Each wheel of a toddler's ride-on turns on a fixed 12 mm steel axle. This part carries its tyre. Datum: the wheel's middle on its axis; z outward, in mm.

- Washers 18 across stop it at z = -17 and 29.25 further out; finishes take 0.25 of that. End play: 0.5 to 1.5.
- The axle screw's head reaches z = 17.2.
- Tyre: foam, on a bed of radius 60 and width 34. It must not slide off.
- Cover: its edge, radius 57, rests at z = 13. Its skirt, inner radius 17, has six catches 60 degrees apart, reaching in to radius 15.8, with square outer faces at z = 6. Notches 2.3 wide lie midway between them, up to z = 10.6. It must hold against 90 N.
- Load: 247 N at the tread, radius 74, and half as much again; 100 N sideways in a skid.
- Tools must open in two halves, without slides.
- 120,000 a year.

At 120,000 a year a mould pays, and polypropylene runs on steel without oil. The boss is 28 mm long, which leaves 1 to 1.25 mm of end play. Its bore is reamed to 12.25 mm; 247 N over 12 x 28 mm is only 0.7 MPa.

The 3 mm web lies at the inner face, so six ribs, 24 to 27 mm deep, act as the spokes. They are about 2.2 mm thick at the web, three quarters of it, to limit sink marks. Rib buckling in a skid is the point to test. The ribs also seat the cover's edge and pass through its notches.

Between them stand six snap fingers. Their barbs overlap the cover's catches by 1 mm, face to square face, so a pull does not cam them apart. Over 20 mm of length, bending 1 mm strains a finger by about 1%. A window through the web under each barb lets a two-part mould form it.

A rib 3 mm high round the rim keeps the tyre from sliding off.

The model, in FreeCAD:

```python
"""Hub."""

from math import radians, tan
import FreeCAD as App
import Part
from FreeCAD import Vector

RIM_R, HUB_W = 60, 34
WALL, WEB, ROOT_R, LAND = 2.5, 3, 0.6, 0.6
DRAFT, FINE_DRAFT, SHUT_OFF = 1, 0.6, 3
KEY_W, KEY_H = 3, 3  # rib round the rim that keys the tyre
BOSS_D, BOSS_L, HUB_BORE = 17.5, 28, 12.25
RIBS, RIB_T, RIB_LOW = 6, 2.3, 10  # the ribs are the spokes that carry the rim
WINDOW_R, WINDOW_W = 18.5, 10
FINGER_R, FINGER_W, FINGER_T, CATCH_Z, BARB_H = 15.5, 8, 2.5, 6, 4.5
SKIRT_R = 17
SNAP_PLAY = 0.2
COVER_TOP = 21.5
COVER_R = 57
COVER_SEAT = 13
COVER_LAND = 3
HUB_FACE = -HUB_W / 2
ORIGIN, AXLE = Vector(0, 0, 0), Vector(0, 0, 1)


def lean(height, angle=DRAFT):
    return height * tan(radians(angle))


def polygon_face(points):
    return Part.Face(Part.makePolygon(points + points[:1]))


def section(profile):
    """The face of that (r, z) profile, on +x."""
    return polygon_face([Vector(r, 0, z) for r, z in profile])


def rim_profile():
    """The face that hub and tyre share, from the inner side to the outer."""
    half = [(RIM_R - lean(HUB_W / 2), HUB_W / 2), (RIM_R, KEY_W / 2), (RIM_R + KEY_H, KEY_W / 2 - lean(KEY_H, SHUT_OFF))]
    return [(r, -z) for r, z in half] + half[::-1]


def blade(profile, width, draft, curved=True, at=HUB_FACE):
    """A blade of that (r, z) profile on +x, straight or curved round the axle, so wide at z = at and thinning upward."""
    foot, top = (width / 2 - lean(z - at, draft) for z in (HUB_FACE, COVER_TOP))
    if curved:
        piece = section(profile).rotated(ORIGIN, AXLE, -90).revolve(ORIGIN, AXLE, 180)
    else:
        piece = section(profile).translated(Vector(0, -width, 0)).extrude(Vector(0, 2 * width, 0))
    taper = polygon_face([
        Vector(0, -foot, HUB_FACE), Vector(0, foot, HUB_FACE), Vector(0, top, COVER_TOP), Vector(0, -top, COVER_TOP),
    ]).extrude(Vector(RIM_R, 0, 0))
    return piece.common(taper)


def hub_window():
    """The room under one barb, open to the hub's inner face."""
    high = CATCH_Z - HUB_FACE
    profile = [(FINGER_R - lean(high), HUB_FACE), (WINDOW_R, HUB_FACE), (WINDOW_R - lean(high, SHUT_OFF), CATCH_Z), (FINGER_R, CATCH_Z)]
    return blade(profile, WINDOW_W, SHUT_OFF)


def ring(piece, start=0):
    """One piece for each rib, evenly spaced round the axle."""
    return [piece.rotated(ORIGIN, AXLE, start + i * 360 / RIBS) for i in range(RIBS)]


floor, boss_end, tip = HUB_FACE + WEB, HUB_FACE + BOSS_L, CATCH_Z + BARB_H
inside, boss, barb, back = RIM_R - WALL, BOSS_D / 2, SKIRT_R - SNAP_PLAY, FINGER_R - FINGER_T
finger = [(back - 2 * lean(tip - floor), floor - 1), (barb, floor - 1), (barb, CATCH_Z + LAND), (FINGER_R - LAND, tip), (back, tip)]
rib = [(boss - 1, floor - 1), (inside + 1, floor - 1), (inside + 1, COVER_SEAT), (COVER_R - 2 * COVER_LAND, COVER_SEAT),
       (WINDOW_R + WALL, RIB_LOW), (boss - 1, RIB_LOW)]
hub = section(
    [(HUB_BORE / 2, HUB_FACE), *rim_profile(), (inside, -HUB_FACE), (inside - lean(HUB_W - WEB), floor),
     (boss + lean(BOSS_L - WEB, FINE_DRAFT), floor), (boss, boss_end), (HUB_BORE / 2, boss_end)]
)
hub = hub.rotated(ORIGIN, AXLE, 180 / RIBS).revolve(ORIGIN, AXLE, 360)  # the seam lies under a rib
hub = hub.fuse(ring(blade(rib, RIB_T, FINE_DRAFT, curved=False), 180 / RIBS))
hub = hub.fuse(ring(blade(finger, FINGER_W, SHUT_OFF)))  # snap fingers for the cover
roots = [e for e in hub.Edges if abs(min(v.Z for v in e.Vertexes) - floor) < 0.1]  # on the web, or rising from it
hub = hub.makeFillet(ROOT_R, roots)
hub = hub.cut(ring(hub_window()))  # a window under each finger's barb

result = hub
Part.show(result)
```
